- Cools a vacuum pump: draws air in on the motor's side and blows it toward the pump.
- Datum: motor's flange face, x = 0, with x toward the pump.
- Shaft: 19 across, with a 6 mm key whose top is 12 from the axis. A shoulder at x = 0 and a coupling hub, 40 across, at x = 24 leave the space between them for the fan's hub.
- The fan runs in a fixed ring, bore 126, from x = 17 to 27.
- Four screw heads on a 100 circle reach out to x = 12.
- 1,440 rpm, anticlockwise seen from the motor; continuous duty.
- Room air up to 40 °C, some oil mist.
- One for each of 3,000 pumps a year.

Nine pitched blades would be dear to machine, but one moulding gives them all. Glass-filled PA6 stands oil mist and warmth. The tips run at only 9.4 m/s, so the spin stresses the material by about 0.1 MPa.

The fan is 124 across, 1 mm clear of the ring. Its blades are flat, 21 wide and pitched at about 26°. Together they cover 189 of the 220 mm round the 70 mm drum. No blade overlaps the next, so the mould opens straight along the axis without slides.

The drum is hollow and passes over the coupling hub. Blades, drum and web are all about 2.4 thick, so they cool evenly, and the web runs into hub and drum with radii of 1.2.

The hub is 24 long and is trapped between shoulder and coupling, so it needs no screw. Its bore is reamed to 19.03 and the keyway broached to 6.05, for a snug seat that a moulded hole wouldn't hold.

CAD program (FreeCAD, mm):

```python
"""Fan. Reamed and broached, to sit snugly on shaft and key.

Here x runs toward the motor, against the brief's x, and the motor's flange face is at x = 102.
"""

import math
import FreeCAD as App
import Part
from FreeCAD import Vector

SHUT_OFF = 5  # degrees by which a mould's halves lean where they shut on each other
MOTOR_X = 102
MOTOR_SHAFT = 19
MOTOR_SHAFT_L = 40
HUB_L = 16
MOTOR_HUB_X = MOTOR_X - MOTOR_SHAFT_L
FAN_D, FAN_DRUM, FAN_BOSS, FAN_FROM, FAN_TO, FAN_WALL, FAN_BLADES, FAN_BLADE_W = 124, 70, 28, 73, 85.5, 2.4, 9, 21
FAN_HUB_X, FAN_BORE, FAN_KEYWAY = MOTOR_HUB_X + HUB_L, MOTOR_SHAFT + 0.03, (6.05, 12.2)

ORIGIN, AXIS = Vector(0, 0, 0), Vector(1, 0, 0)
PITCH = 360 / FAN_BLADES


def prism(points, along):
    """An outline drawn out along a vector."""
    return Part.Face(Part.makePolygon(points + points[:1])).extrude(along)


def disc(d, start, end, taper):
    """A disc drawn out along the fan's axis, narrowing toward its end. Its seam is at -z, between two blades."""
    length = abs(end - start)
    r_start, r_end = d / 2, d / 2 - length * math.tan(math.radians(taper))
    if end < start:
        r_start, r_end = r_end, r_start
    cone = Part.makeCone(r_start, r_end, length, Vector(0, 0, min(start, end)))
    return cone.rotated(ORIGIN, Vector(0, 1, 0), 90)


def fan_wedge(thick=0):
    """What lies on the pump's side of a blade, and with a thickness the blade as well. Its tall side is where the mould's halves shut."""
    half, lean = FAN_BLADE_W / 2, 0 if thick else (FAN_TO - FAN_WALL - FAN_FROM + 1) * math.tan(math.radians(SHUT_OFF))
    z = FAN_DRUM / 2 - 5
    return prism([
        Vector(FAN_FROM - 1, -half - lean, z),
        Vector(FAN_TO - FAN_WALL + thick, -half, z),
        Vector(FAN_FROM + thick, half, z),
        Vector(FAN_FROM - 1, half, z),
    ], Vector(0, 0, FAN_D / 2 + 3 - z))


def fan_drum_room():
    return disc(FAN_DRUM - 2 * FAN_WALL - 0.4, FAN_FROM, FAN_TO - FAN_WALL, 1)


def fan_blade():
    """One blade with its share of the drum, which runs from this blade's tall side to the next one's."""
    outside = Part.makeCylinder(FAN_D / 2, FAN_TO - FAN_FROM, Vector(FAN_TO, 0, 0), Vector(-1, 0, 0))
    blade = fan_wedge(FAN_WALL).common(outside)

    to_next = App.Rotation(AXIS, -PITCH)
    inner = Vector(FAN_FROM - 1, -FAN_BLADE_W / 2, FAN_DRUM / 2 - 10)
    outer = Vector(FAN_FROM - 1, -FAN_BLADE_W / 2, FAN_DRUM / 2 + 10)
    share = prism([inner, outer, to_next.multVec(outer), to_next.multVec(inner)], Vector(FAN_TO - FAN_FROM + 2, 0, 0))
    drum = disc(FAN_DRUM, FAN_FROM, FAN_TO, 1).common(share)

    under = fan_wedge()
    return blade.fuse(drum).cut(under).cut(under.rotated(ORIGIN, AXIS, -PITCH)).removeSplitter()


def fan_moulding():
    """Axial: it draws air in on the motor's side, and blows it toward the pump."""
    blade = fan_blade()
    blades = [blade.rotated(ORIGIN, AXIS, PITCH * k) for k in range(FAN_BLADES)]
    fan = disc(FAN_DRUM - 0.6, FAN_TO, FAN_FROM, 1)  # under the blades the drum's draft runs the other way
    fan = fan.multiFuse(blades).removeSplitter()
    fan = fan.cut(fan_drum_room())
    fan = fan.fuse(disc(FAN_BOSS, FAN_TO - 1, FAN_HUB_X, 1))
    fan = fan.fuse(disc(FAN_BOSS, FAN_TO - 1, MOTOR_X, 0.7)).removeSplitter()
    roots = [
        e for e in fan.Edges
        if isinstance(e.Curve, Part.Circle)
        and e.Curve.Radius < FAN_DRUM / 2 - FAN_WALL
        and FAN_TO - FAN_WALL - 0.1 < e.Curve.Center.x < FAN_TO + 0.1
    ]
    fan = fan.makeFillet(FAN_WALL / 2, roots)  # where the web meets hub and drum
    return fan.cut(disc(MOTOR_SHAFT - 0.4, FAN_HUB_X, MOTOR_X, 0.7))


bore = Part.makeCylinder(FAN_BORE / 2, MOTOR_X - FAN_HUB_X, Vector(FAN_HUB_X, 0, 0), AXIS)
keyway = Part.makeBox(MOTOR_X - FAN_HUB_X, FAN_KEYWAY[0], FAN_KEYWAY[1], Vector(FAN_HUB_X, -FAN_KEYWAY[0] / 2, 0))

result = fan_moulding().cut(bore).cut(keyway).removeSplitter()
Part.show(result)
```
